This housing tilts in a robot's wrist fork and carries the tool's drive. Datum: where the tilt axis and the tool axis cross.

- Tilt drive, one side: output pilot 60 across, face at 40; six M6 on a 26 circle, put in from the opposite side under one washer, 37 x 4; 5 mm dowel 22 from the axis. Its fixed case, 70 across, reaches in to 47.
- Trunnion, other side: 38 spigot, four M4 on a 48 circle. A bearing's inner ring, 60 x 66, seats at 65.5; its outer ring must stay free.
- Tool drive: 62 pilot, seat at 72, twelve M3 on a 78 circle.
- A greased mitre pair runs where the axes cross; its grease is renewed from outside.
- Fork: cheeks 134 apart, throat 60 behind the tilt axis; swing ±135°, with a scoop 100 across in the throat for the nose at each end.
- Loads: 98 N at 171 on the tool axis; peaks of 73 N m (tilt) and 54 N m (tool).
- IP65, with flange sealant in the joints to both drives and the trunnion; 500 a year.

It hangs at the far end of a long arm, so it should be light, and it must hold grease. I cast it in A356, in sand, with the parting through both axes, and have it heat-treated to T6: untreated it yields at about 85 MPa, and the washer of the tilt drive's screws presses on it with 90.

The body is a barrel 107 mm across and 131 long on the tilt axis, with a 90 mm nose for the tool drive. That leaves 1.5 mm to each cheek and 6.5 to the throat. Inside, a room of 80 mm diameter holds the mitre pair. A 9 mm web closes it towards the tilt drive and takes the six screws, which go in through the 38 mm trunnion bore. Their washer is let in by 1.5 mm, so 7.5 mm of the web lies under it. A 72 mm recess clears the drive's fixed case.

At the trunnion's end a land of 66 mm diameter stands 0.5 mm proud, so the housing touches only the bearing's inner ring. The trunnion's seat is bored with the housing centred on its tilt pilot, which puts both in line. Two M10 x 1 ports let grease in and out.

CAD program (CadQuery, mm):

```python
"""Tilt housing."""

import math
import cadquery as cq

LEAD = 0.5  # lead-in of seats and spigots
NOTCH = 4
WAYS = {"+x": (1, 0, 0), "-x": (-1, 0, 0), "+y": (0, 1, 0), "-y": (0, -1, 0), "+z": (0, 0, 1), "-z": (0, 0, -1)}


def facing(way, x=0, y=0, z=0):
    return cq.Plane((x, y, z), xDir=(0, 1, 0) if way[1] == "x" else (1, 0, 0), normal=WAYS[way])


def notch(way, outward, at, length, run=6):
    """A zero mark, cut with its joint's seat: a key that drops into both notches of a joint sets it to zero."""
    face = cq.Plane(at, xDir=WAYS[outward], normal=WAYS[way])
    return cq.Workplane(face).center(run / 2, 0).slot2D(run + NOTCH, NOTCH).extrude(-length)


def polar(r, angle):
    return r * math.cos(math.radians(angle)), r * math.sin(math.radians(angle))


J5_LENGTH = 35
J5_PIN, J5_PIN_AT = (5, 10), [(22, 0)]
PLUG_THREAD = 10
PLUG_SINK = 16

FORK_RADIUS = 53.5
J5_UNIT = 75
TILT_HALF, NOSE_RADIUS, NOSE_FACE, NOSE_STEP = 65.5, 45, 72, (43.5, 6)
TILT_ROOM, TILT_WEB = (80, -48), 31
J6_UNIT = facing("-x", -NOSE_FACE)
J6_SEAT = (62, 47)
J5_ROOM = (72, 19)
J5_ROOM_FLOOR = TILT_HALF - J5_ROOM[1]
J5_PILOT = 60
J5_PILOT_FLOOR = J5_UNIT - J5_LENGTH
J5_WASHER = (37, 4)  # six M6 of grade 12.9 press it on with 78 kN, 90 MPa; friction then carries 150 N m
TRUNNION_FACE = facing("-y", y=-TILT_HALF)
TRUNNION_SEAT = (38, TILT_HALF + TILT_ROOM[1])
TILT_LAND = (66, 0.5)  # bears on the support bearing's inner ring

# barrel and nose
step = NOSE_FACE - NOSE_STEP[1]
nose = (
    cq.Workplane("XZ")
    .polyline([
        (0, 0),
        (0, NOSE_RADIUS),
        (-step, NOSE_RADIUS),
        (-step - 1, NOSE_STEP[0]),
        (-NOSE_FACE, NOSE_STEP[0]),
        (-NOSE_FACE, 0),
    ])
    .close()
    .revolve(360, (0, 0, 0), (-1, 0, 0))
)
tilt = (
    cq.Workplane(facing("+y", y=-TILT_HALF))
    .circle(FORK_RADIUS)
    .extrude(2 * TILT_HALF)
    .union(nose)
    .edges("%BSPLINE")
    .fillet(9)
)
tilt = tilt.cut(
    cq.Workplane(TRUNNION_FACE).circle(FORK_RADIUS + 1).circle(TILT_LAND[0] / 2).extrude(-TILT_LAND[1])
)

# room, with the bores of J6 and the trunnion
room = (
    cq.Workplane(facing("+y", y=TILT_ROOM[1]))
    .circle(TILT_ROOM[0] / 2)
    .extrude(TILT_WEB - TILT_ROOM[1])
    .edges("%CIRCLE")
    .fillet(5)
)
for face, (d, depth) in ((J6_UNIT, J6_SEAT), (TRUNNION_FACE, TRUNNION_SEAT)):
    room = room.union(cq.Workplane(face).workplane(offset=-depth - 8).circle(d / 2).extrude(depth + 8 + 25))
tilt = tilt.cut(room)
for side in ("<X", "<Y"):
    tilt = tilt.faces(side).edges(cq.selectors.RadiusNthSelector(0)).chamfer(LEAD)

# J5's room and pilot
tilt = tilt.cut(
    cq.Workplane("XY")
    .polyline([
        (0, J5_PILOT_FLOOR),
        (J5_PILOT / 2, J5_PILOT_FLOOR),
        (J5_PILOT / 2, J5_ROOM_FLOOR - LEAD),
        (J5_PILOT / 2 + LEAD, J5_ROOM_FLOOR),
        (J5_ROOM[0] / 2, J5_ROOM_FLOOR),
        (J5_ROOM[0] / 2, TILT_HALF),
        (0, TILT_HALF),
    ])
    .close()
    .revolve(360, (0, 0, 0), (0, 1, 0))
)
tilt = tilt.cut(cq.Workplane(facing("-y", y=TILT_WEB)).circle((J5_WASHER[0] + 0.5) / 2).extrude(-1.5))

# J5's bolts and dowel
pilot_floor = cq.Workplane(facing("+y", y=J5_PILOT_FLOOR))
tilt = tilt.copyWorkplane(pilot_floor).polarArray(13, 0, 360, 6).hole(6.6, J5_PILOT_FLOOR - TILT_WEB)
tilt = (
    tilt.copyWorkplane(pilot_floor)
    .pushPoints(J5_PIN_AT)
    .cboreHole(J5_PIN[0] - 0.2, J5_PIN[0], J5_PIN[1] / 2, J5_PIN[1] / 2 + 1)
)

# M3 taps for J6, M4 taps for the trunnion, each with its core drilled deeper
tilt = tilt.copyWorkplane(cq.Workplane(J6_UNIT)).polarArray(39, 15, 360, 12).cboreHole(2.5, 3, 8, 9.5)
tilt = tilt.copyWorkplane(cq.Workplane(TRUNNION_FACE)).polarArray(24, 45, 360, 4).cboreHole(3.3, 4, 10, 12.1)

# zero marks of J5 and J6
tilt = tilt.cut(notch("+y", "+z", (0, TILT_HALF, FORK_RADIUS - 0.5), 12))
tilt = tilt.cut(notch("-x", "+z", (-NOSE_FACE, 0, NOSE_STEP[0] - 0.5), NOSE_STEP[1]))

# grease in and out, for the mitre gears; drilled from 1 above the barrel
for y, angle in ((-20, 40), (14, -40)):
    x, z = polar(FORK_RADIUS + 1, angle)
    port = cq.Plane((x, y, z), xDir=(0, 1, 0), normal=(x, 0, z))
    tilt = (
        tilt.copyWorkplane(cq.Workplane(port))
        .pushPoints([(0, 0)])
        .cskHole(PLUG_THREAD, PLUG_SINK + 2, 90, FORK_RADIUS - TILT_ROOM[0] / 2 + 2)
    )

result = tilt
```
